- Closes the hole where a thruster's 6 mm cable enters a boat's hull. The cable's 22 mm plug goes through first; the bung stays on the cable and follows from below.
- Datum: top face of a metal plate that is screwed on last, under the hull. z up.
- The hull skin lies from z = 2 to 5 with a 30 mm hole. Bonded on it, from z = 5 to 13, is a block with a reamed 25 mm bore, chamfered 0.8 mm at both ends.
- An M12 × 1.5 cable gland with an 8 mm thread and a 16 mm sealing washer sits on the bung's top, inside the hull.
- Under water, tested at 3 kPa. Dealers remove it by hand. 300 a year.

The bore must pass a 22 mm plug, yet the gland needs an M12 thread. The bung fills the difference and comes out with the cable, so nobody has to remove the plug.

It is 24.9 mm across, a sliding fit in the 25 mm bore. A groove from z = 8 to 10.7 holds an O-ring of 2 mm cord. The groove's floor is 21.8 mm across, which leaves 1.6 mm and squeezes the cord by 20 %. It lies in the straight part of the bore, clear of both chamfers.

A 29 mm flange, 4.6 mm thick, passes the hull's hole but not the block's bore, so the bung cannot be pushed inside. The plate below keeps it from dropping out; it needs no screws of its own. The bung is 13 mm long and ends level with the block.

Acetal takes up little water, slides well and is turned, grooved and tapped in one chucking.

The model, in CadQuery:

```python
"""Gland bung. It stays on the motor's lead with its gland. It follows the lead's plug into the backing block from outside; the bracket keeps it in."""

import cadquery as cq

WALL = 3
RELIEF_D = 21.8
SEAL_BORE = 25
INSERT_HEAD_T = 2
BLOCK_T = 8
BUNG_FLANGE_D = 29
BUNG_GROOVE = (8, 10.7)
BUNG_PLAY = 0.1
BUNG_L, BUNG_FLANGE_T = INSERT_HEAD_T + WALL + BLOCK_T, 4.6


def lathe(profile):
    """Revolves a profile of (radius, z) about z."""
    return cq.Workplane("XZ").polyline(profile).close().revolve(360, (0, 0), (0, 1))


r, (low, high) = (SEAL_BORE - BUNG_PLAY) / 2, BUNG_GROOVE
bung = lathe([(6, 0), (BUNG_FLANGE_D / 2, 0), (BUNG_FLANGE_D / 2, BUNG_FLANGE_T), (r, BUNG_FLANGE_T), (r, low), (RELIEF_D / 2, low), (RELIEF_D / 2, high),
              (r, high), (r, BUNG_L - 0.5), (r - 0.5, BUNG_L), (6, BUNG_L)])

result = bung
```
